An actuator's piston, 34.9 mm across, stands on this part, which rocks up to 4° without grease in a plated metal dish of 31.05 mm spherical radius. Measured up from the lowest point of that sphere, the piston's face is at 15.5 mm and is held by an M6 cap screw from below, with a 17 × 3 mm washer and a steel spacer 8 mm across and 4 mm long. The part also carries a rubbery landing ring, 42 mm bore, 50 mm outside and 4 mm thick, with its underside at 16.5 mm; a casing may squeeze that ring by 2 mm, and nothing else may get in its way. The load reaches 3.2 kN at the drive's limit, and 10,000 are needed a year.

The part must slide dry, carry 3.2 kN and centre two neighbours, so I mould it in acetal. A solid dome would sink and warp as it cooled. It is therefore a 3 mm shell of 31 mm radius, with a central boss and eight ribs about 2.2 mm thick.

The piston stands on the boss and ribs. If the boss wall took everything, its section of π/4 × (23² − 17.6²) = 172 mm² would see 19 MPa. The rib ends rise 3 mm above the piston's seat. Their inner edges centre the piston, and their outer edges, at 42.3 mm, stretch the landing ring slightly so that it stays on. They end at 18.5 mm, which leaves the 2 mm of squeeze.

A 17.6 mm well takes the washer and screw head. The 4 mm floor matches the steel spacer, so the screw clamps on steel and the plastic can't creep loose.

The part in FreeCAD (millimetres):

```python
"""Foot. A ribbed dome: the piston stands on the ribs, whose ends centre it and the buffer that lies on the rim."""

import FreeCAD as App
import Part
from FreeCAD import Vector
import math

EDGE = 0.5
Z_CASING = 25.5
Z_FOOT = 5
Z_PISTON = 20.5
DOME_R = 31
LANDING_BORE, LANDING_T, LANDING_GRIP, OVERTRAVEL = 42, 4, 0.3, 2  # the buffer that the casing lands on, and how far it may give
FOOT_H, FOOT_WALL, FOOT_WELL, FOOT_FLOOR, FOOT_RIBS, FOOT_RIB = Z_CASING - LANDING_T - Z_FOOT, 3, 17.6, 4, 8, 2.2
SPACER_D = 8
CASING_D = 50
PISTON_D = 34.87


def draw(points):
    """A closed outline; a third number is the radius of an arc that ends at that point, positive anticlockwise."""
    edges = []
    for a, b in zip(points, points[1:] + points[:1]):
        start, end = Vector(a[0], 0, a[1]), Vector(b[0], 0, b[1])
        if len(b) > 2:
            chord = end - start
            bulge = math.copysign(sag(abs(b[2]), chord.Length / 2), b[2]) / chord.Length
            middle = (start + end) * 0.5 + Vector(chord.z, 0, -chord.x) * bulge
            edges.append(Part.Arc(start, middle, end).toShape())
        else:
            edges.append(Part.LineSegment(start, end).toShape())
    return Part.Face(Part.Wire(edges))


def block(x, width, z, draft):
    """A block over the range x, its sides drafted from its root z[0] to its tip z[1]."""
    root = width / 2
    tip = root - (z[1] - z[0]) * math.tan(math.radians(draft))
    corners = [Vector(x[0], -root, z[0]), Vector(x[0], root, z[0]), Vector(x[0], tip, z[1]), Vector(x[0], -tip, z[1])]
    return Part.Face(Part.makePolygon(corners + corners[:1])).extrude(Vector(x[1] - x[0], 0, 0))


def sag(radius, r):
    """How far a dome falls away at r from its axis."""
    return radius - math.sqrt(radius**2 - r**2)


FOOT_SEAT, FOOT_PARTING = Z_PISTON - Z_FOOT, FOOT_H - EDGE
ORIGIN, AXIS = Vector(0, 0, 0), Vector(0, 0, 1)

rim, well, boss, lean = CASING_D / 2, FOOT_WELL / 2, FOOT_WELL / 2 + 2.7, 0.15
inner, head, top = DOME_R - FOOT_WALL, FOOT_SEAT - FOOT_FLOOR, FOOT_H + LANDING_T - OVERTRAVEL
outside = [(well + lean, sag(DOME_R, well + lean)), (rim - lean / 2, sag(DOME_R, rim - lean / 2), DOME_R), (rim, FOOT_PARTING), (rim - EDGE, FOOT_H)]
hollow = [(rim - FOOT_WALL, FOOT_H), (rim - FOOT_WALL - lean, FOOT_WALL + sag(inner, rim - FOOT_WALL - lean)), (boss + lean, FOOT_WALL + sag(inner, boss + lean), -inner), (boss, FOOT_SEAT)]

pilot, spigot, half = PISTON_D / 2 + 0.1, (LANDING_BORE + LANDING_GRIP) / 2, FOOT_WALL / 2
ends = [(spigot, FOOT_H), (spigot, top - 0.6), (spigot - 0.4, top), (pilot + 0.4, top), (pilot, top - 0.6), (pilot, FOOT_SEAT)]
envelope = draw([(0, half), (rim - half, half + sag(DOME_R - half, rim - half), DOME_R - half), (rim - half, FOOT_H), *ends, (0, FOOT_SEAT)]).revolve(ORIGIN, AXIS, 360)
envelope.rotate(ORIGIN, AXIS, 180)  # keeps the seam clear of the rib
rib = block((boss - 1, rim - 1), FOOT_RIB + 0.2, (1, top), 0.6).common(envelope)
ribs = [rib.rotated(ORIGIN, AXIS, i * 360 / FOOT_RIBS) for i in range(FOOT_RIBS)]

foot = draw([*outside, *hollow, (SPACER_D / 2 + 0.1, FOOT_SEAT), (SPACER_D / 2 + 0.15, head), (well, head)]).revolve(ORIGIN, AXIS, 360)
foot = foot.multiFuse(ribs).removeSplitter()

result = foot
Part.show(result)
```
